Between a ball launcher's fixed base and the drum that swings on it, 21° each way and about 15 times a minute, something has to carry 13 N of drum and balls, run dry, and stay put on the base. Measured from the drum's axis and from the seats' tops, the base offers eighteen radial ribs, 1.8 mm thick, that start 74.2 mm out, three of them at 60°, 180° and 300°; its surrounding wall has a radius of 79.1 mm at the seats and 79.3 mm a little higher, and ends 2.3 mm up. Six taller ribs, 17° to each side of the base's legs at 0°, 120° and 240°, come from within, end 74.9 mm out and also rise 2.3 mm. The drum's ABS skirt, from 77.9 to 79.9 mm in radius, has its underside 2.8 mm up and must not touch that wall; 20,000 a year.

Acetal slides on ABS without grease, so a moulded acetal ring lies on the ribs and the skirt runs on it.

The ring is 79 mm in outer radius, so the wall centres it, and 3.8 mm wide, so it sits well onto the ribs and still clears the six taller ones by 0.3 mm. At 2.75 mm high it stands 0.45 mm above the wall and keeps the skirt off it. Skirt and ring overlap by only 1.1 mm, but 13 N over 2π × 78.4 × 1.1 mm² is 0.024 MPa, which is next to nothing.

Friction would drag the ring round. Six pips under it, 2 mm across and 1.4 mm deep, straddle the three ribs at 60°, 180° and 300°, so it needs neither glue nor screws.

CAD program (build123d, mm):

```python
"""Glide ring. The drum's skirt slides on it, so that weight and knocks go straight to the legs"""

from math import cos, radians, sin, tan
from build123d import *

DRAFT = 0.5
LEG_ANGLES = (0, 120, 240)
GLIDE_R, GLIDE_W, GLIDE_Z, GLIDE_SEATS = 79, 3.8, 154.2, (-38, 0, 38, 60)
DRUM_Z = 157


def around(radius, angle):
    """The place at that angle, anticlockwise from the front."""
    return radius * sin(radians(angle)), -radius * cos(radians(angle))


def down(x=0, y=0, z=0):
    return Plane((x, y, z), x_dir=(1, 0, 0), z_dir=(0, 0, -1))


def turn(points, on=Plane.XY, mode=Mode.ADD, rounds=()):
    """Revolves an outline of (radius, height) about the normal of a plane; rounds: (corner, radius)."""
    with BuildSketch(Plane(on.origin, x_dir=on.x_dir, z_dir=-on.y_dir)) as half:
        Polygon(*points, align=None)
        for corner, radius in rounds:
            fillet(half.vertices().sort_by_distance(points[corner])[0], radius)
    return revolve(half.sketch, Axis(on.origin, on.z_dir), mode=mode)


def pin(on, d, h, mode=Mode.ADD, draft=DRAFT, lead=0):
    """A round boss or cored hole that narrows from the plane; lead: a chamfer on its tip."""
    tip = d / 2 - h * tan(radians(draft))
    return turn([(0, 0), (d / 2, 0), *([(tip, h - lead), (tip - lead, h)] if lead else [(tip, h)]), (0, h)], on, mode)


h = DRUM_Z - GLIDE_Z - 0.05
with BuildPart() as glide:
    turn([(GLIDE_R - GLIDE_W, 0), (GLIDE_R - 0.08, 0), (GLIDE_R, h), (GLIDE_R - GLIDE_W + 0.1, h)])
    for angle in LEG_ANGLES:  # pips that straddle a seat, against turning
        for side in (-1.6, 1.6):
            pin(down(*around(GLIDE_R - GLIDE_W + 1.2, angle + GLIDE_SEATS[-1] + side)), 2, 1.4, draft=0, lead=0.3)

result = glide.part
```
